- Job: the base of a small quadcopter frame for a hold-down training stand. It carries the arms, four posts and the boards.
- Datum: the middle of the four motors; x right, y toward the tail.
- Arms: two pieces lie on top and butt along y = 0, where they are 29.2 mm wide round a 16 mm hole at the datum. Four M2 screws at (±10, ±10) come up from below.
- Posts: 5 mm across, on top at (±12.5, −43) and (±6.5, 50.5). M3 × 8 screws from below must enter them by 6 to 6.5 mm.
- One more board, 20 × 20 mm pattern, M2, centred at (0, 32).
- Straps and cable ties wrap round the edges and must not slide.
- Load: 3 N up at each motor (±56.7, ±47.6), held at the middle. Thrust presses the arms' butt faces together.
- Propellers 76.2 mm across turn above, on the motor axes.
- Chafed wires must not short to it. Low price matters.
- 250 a year.

The plate must pull where the arms only push, and must insulate. I use phenolic laminate, drilled and routed from sheet, which needs no tool at 250 a year.

A thickness of 2 mm lets an M3 × 8 screw enter a post by 6 mm. At y = 0 the plate is as wide as the arms, 29.2 mm. Its 16 mm hole matches theirs and leaves a 6.6 mm strip on each side. With the seam shut, arms and plate bend as one 5 mm section. If it opened, the strips alone would see 6 N × 47.6 mm / 8.8 mm³ = 32 MPa.

The sides flare toward a two-lobed nose that surrounds the front post holes and stays 2.2 mm outside the propeller discs in plan. Two slots 20 mm apart take the rear board. Vee notches, four a side in front and three behind, stop straps from sliding. Their 1 mm root radius suits a 2 mm cutter. The land between a notch and a board slot is 2.3 mm. Screw holes have a 0.3 mm lead-in underneath, where the screws enter.

The part in CadQuery (millimetres):

```python
"""Bottom plate."""

from math import cos, radians, sin, tan
import cadquery as cq

PLATE_T = 2
M2_HOLE = 2.1
M3_HOLE = 3.2
LEAD_IN = 0.3  # chamfer on the side from which a screw enters
CENTRE_HOLE = 16
BOARD_PITCH = 20  # board face: 20 x 20 mm, M2
FRONT_POST = (12.5, -43)
REAR_POST = (6.5, 50.5)
TAIL_Y = 54.2
HORN, HORN_R = (5.2, 55.9), 2
SHOULDER, SHOULDER_R = (12.4, 50), 3
TAIL_SIDE_R = 16
HIP, HIP_R = (15.9, 21), 15
BOTTOM_WAIST_Y, BOTTOM_WAIST_R = -16, 60  # ahead of the hub: the bottom plate is as wide as the arms under their seam
SIDE_ANGLE = 6.5  # the sides flare toward the nose
TOP_LOBE_R = 4.2
BOTTOM_LOBE_Y, BOTTOM_LOBE_R = -42.5, 6.2
CHIN_ANGLE = 22  # where the bottom lobes turn into the hollow between them
WINDOW = 12
FRONT_WINDOW_Y, REAR_WINDOW_Y = -24, 32
NOTCH_START, NOTCH_PITCH = 24, 4  # strap notches, counted from the middle toward each end
FRONT_NOTCHES, REAR_NOTCHES = 4, 3
NOTCH_DEPTH = 1.6  # to the point of the 90 degree vee
NOTCH_ROOT_R, NOTCH_CREST_R = 1, 0.5


def polar(radius, angle):
    return cq.Vector(radius * cos(radians(angle)), radius * sin(radians(angle)))


def pair(x, y):
    return [(-x, y), (x, y)]


POSTS = pair(*FRONT_POST) + pair(*REAR_POST)
ARM_SCREWS = pair(BOARD_PITCH / 2, BOARD_PITCH / 2)
STACK_SCREWS = pair(BOARD_PITCH / 2, -BOARD_PITCH / 2) + ARM_SCREWS
REAR_SLOTS = pair(BOARD_PITCH / 2, REAR_WINDOW_Y)
BOTTOM_WINDOWS = [(0, FRONT_WINDOW_Y), (0, REAR_WINDOW_Y)]
BOARD_SLOT_LENGTH = BOARD_PITCH + M2_HOLE


def corners(sketch, *points):
    """The sketch's vertices at these points and at their mirror images."""
    spots = [cq.Vector(*p) for point in points for p in pair(*point)]
    return sketch.reset().vertices().filter(lambda v: any((v.Center() - s).Length < 0.01 for s in spots))


def side_x(y):
    """Half width of a plate along its straight flanks."""
    if y > HIP[1]:
        return HIP[0] + (SHOULDER[0] - HIP[0]) * (y - HIP[1]) / (SHOULDER[1] - HIP[1])
    return FRONT_POST[0] + TOP_LOBE_R / cos(radians(SIDE_ANGLE)) - (y - FRONT_POST[1]) * tan(radians(SIDE_ANGLE))


def plate_outline():
    """This plate's outline, without its notches."""
    waist = (side_x(BOTTOM_WAIST_Y), BOTTOM_WAIST_Y)
    radius, turn = BOTTOM_LOBE_R, 90 + CHIN_ANGLE
    centre = cq.Vector(side_x(BOTTOM_LOBE_Y) - radius / cos(radians(SIDE_ANGLE)), BOTTOM_LOBE_Y)
    lobe_start, lobe_mid, lobe_end = [
        (centre + polar(radius, angle)).toTuple()[:2] for angle in (SIDE_ANGLE, -90, -turn)
    ]
    nose = (0, lobe_end[1] + lobe_end[0] * tan(radians(CHIN_ANGLE / 2)))

    def left(point):
        return (-point[0], point[1])

    wire = (
        cq.Workplane("XY")
        .moveTo(*left(HORN))
        .threePointArc((0, TAIL_Y), HORN)
        .radiusArc(SHOULDER, TAIL_SIDE_R)
        .lineTo(*HIP)
        .lineTo(*waist)
        .lineTo(*lobe_start)
        .threePointArc(lobe_mid, lobe_end)
        .threePointArc(nose, left(lobe_end))
        .threePointArc(left(lobe_mid), left(lobe_start))
        .lineTo(*left(waist))
        .lineTo(*left(HIP))
        .lineTo(*left(SHOULDER))
        .radiusArc(left(HORN), TAIL_SIDE_R)
        .close()
        .val()
    )
    outline = cq.Sketch().face(wire)
    for point, blend in ((HORN, HORN_R), (SHOULDER, SHOULDER_R), (HIP, HIP_R), (waist, BOTTOM_WAIST_R)):
        outline = corners(outline, point).fillet(blend)
    return outline.reset()


def notched_outline():
    """The plate's outline with the notches that keep straps and ties from sliding."""
    stations = [way * (NOTCH_START + k * NOTCH_PITCH) for way, count in ((-1, FRONT_NOTCHES), (1, REAR_NOTCHES)) for k in range(count)]
    roots = [(side_x(y) - NOTCH_DEPTH, y) for y in stations]
    outline = (
        plate_outline()
        .push([p for x, y in roots for p in pair(x + NOTCH_PITCH / 2, y)])
        .regularPolygon(NOTCH_PITCH / 2, 4, mode="s")
        .reset()
        .vertices()
        .filter(lambda v: any(0.01 < abs(v.Center().y - y) < NOTCH_PITCH / 2 for y in stations))
        .fillet(NOTCH_CREST_R)
    )
    return corners(outline, *roots).fillet(NOTCH_ROOT_R).reset()


def screw_holes(plate, points, diameter):
    """Through holes with a lead-in on the underside."""
    underside = cq.Plane(origin=(0, 0, 0), xDir=(-1, 0, 0), normal=(0, 0, -1))
    return (
        plate.copyWorkplane(cq.Workplane(underside))
        .pushPoints([(-x, y) for x, y in points])
        .cskHole(diameter, diameter + 2 * LEAD_IN, 90)
    )


openings = (
    cq.Workplane("XY")
    .circle(CENTRE_HOLE / 2)
    .pushPoints(BOTTOM_WINDOWS)
    .circle(WINDOW / 2)
    .extrude(PLATE_T)
)
slots = (
    cq.Workplane("XY")
    .pushPoints(REAR_SLOTS)
    .slot2D(BOARD_SLOT_LENGTH, M2_HOLE, 90)
    .extrude(PLATE_T)
)
plate = cq.Workplane("XY").placeSketch(notched_outline()).extrude(PLATE_T).cut(openings).cut(slots)
plate = screw_holes(plate, STACK_SCREWS, M2_HOLE)
plate = screw_holes(plate, POSTS, M3_HOLE)

result = plate
```
